In the stepper's damper a piston is pushed down through oil in a 25 mm bore. The rod above it has a shoulder of 9.1 mm effective diameter and a 6 mm threaded end, on which a nut and a 12 mm washer clamp the piston from below. Two spring discs, 21 mm across with a 10 mm hole and 0.3 mm thick, lie loose against its lower face and need 1 mm of lift. On the downstroke they must shut off everything but a notch in the upper disc, 2.3 mm wide and running from the rim to 6.5 mm from the axis. The discs may turn. On the upstroke oil should return easily. The bore is sealed by a 21 × 2.5 mm O-ring. Pressure below reaches 50 bar in use, and the cylinder is rated at 70 bar. 100,000 a year.

Several small ports in a short cylinder would be costly to drill, but a press tool forms them at no extra cost. The piston is therefore sintered steel, 24.8 mm across and 10 mm high.

Six 2 mm ports lie on a 7.6 mm radius and give 18.8 mm² for the upstroke, against 0.69 mm² in the notch. A shallow ring-shaped gallery in the lower face joins them, so the notch always meets open ports, however the discs turn.

A hub below the face, 9.8 mm at its root, guides the discs. It is 1.6 mm high: two discs plus the 1 mm of lift. The nut clamps the hub, so the discs stay free.

The O-ring's groove is 3.2 mm wide with a 21 mm root, which squeezes the ring by 20%. A press cannot form it, so it is turned. At 70 bar the rod's shoulder carries 3.4 kN on about 35 mm², or 98 MPa.

CAD program (CadQuery, mm):

```python
"""Piston."""

import cadquery as cq

BORE = 25
PORT_BORE = 2
STEP_D = 6
PISTON_HOLE = STEP_D + 0.2
PISTON_D, PISTON_H, PISTON_PORTS, PORT_CIRCLE, RING_ROOT, RING_GROOVE = BORE - 0.2, 10, 6, 7.6, 21, 3.2
DISC_HOLE = 10
DISC_T = 0.3
DISC_LIFT = 1


def ring(d, bore, h, z=0):
    return cq.Workplane("XY").workplane(offset=z).circle(d / 2).circle(bore / 2).extrude(h)


def revolved(*corners):
    """A body of revolution about z through corners (r, z)."""
    return cq.Workplane("XZ").polyline(corners).close().revolve(360, (0, 0), (0, 1))


def valve_hub(discs):
    """The boss that guides a valve's discs and sets their lift."""
    return revolved((0, 0), (DISC_HOLE / 2 - 0.1, 0), (DISC_HOLE / 2 - 0.3, discs * DISC_T + DISC_LIFT), (0, discs * DISC_T + DISC_LIFT))


groove = True

p = (
    cq.Workplane("XY")
    .circle(PISTON_D / 2)
    .extrude(PISTON_H)
    .union(valve_hub(2).rotate((0, 0, 0), (1, 0, 0), 180))
    .faces(">Z")
    .workplane()
    .hole(PISTON_HOLE)
    .faces(">Z")
    .workplane()
    .polarArray(PORT_CIRCLE, 0, 360, PISTON_PORTS)
    .hole(PORT_BORE)
)
gallery = [(PORT_CIRCLE + r, z) for r, z in ((-1.7, 0), (1.7, 0), (1.3, 0.8), (-1.3, 0.8))]  # joins the ports to the bleed notch
p = p.cut(revolved(*gallery))
if groove:
    p = p.cut(ring(BORE, RING_ROOT, RING_GROOVE, (PISTON_H - RING_GROOVE) / 2))

result = p
```
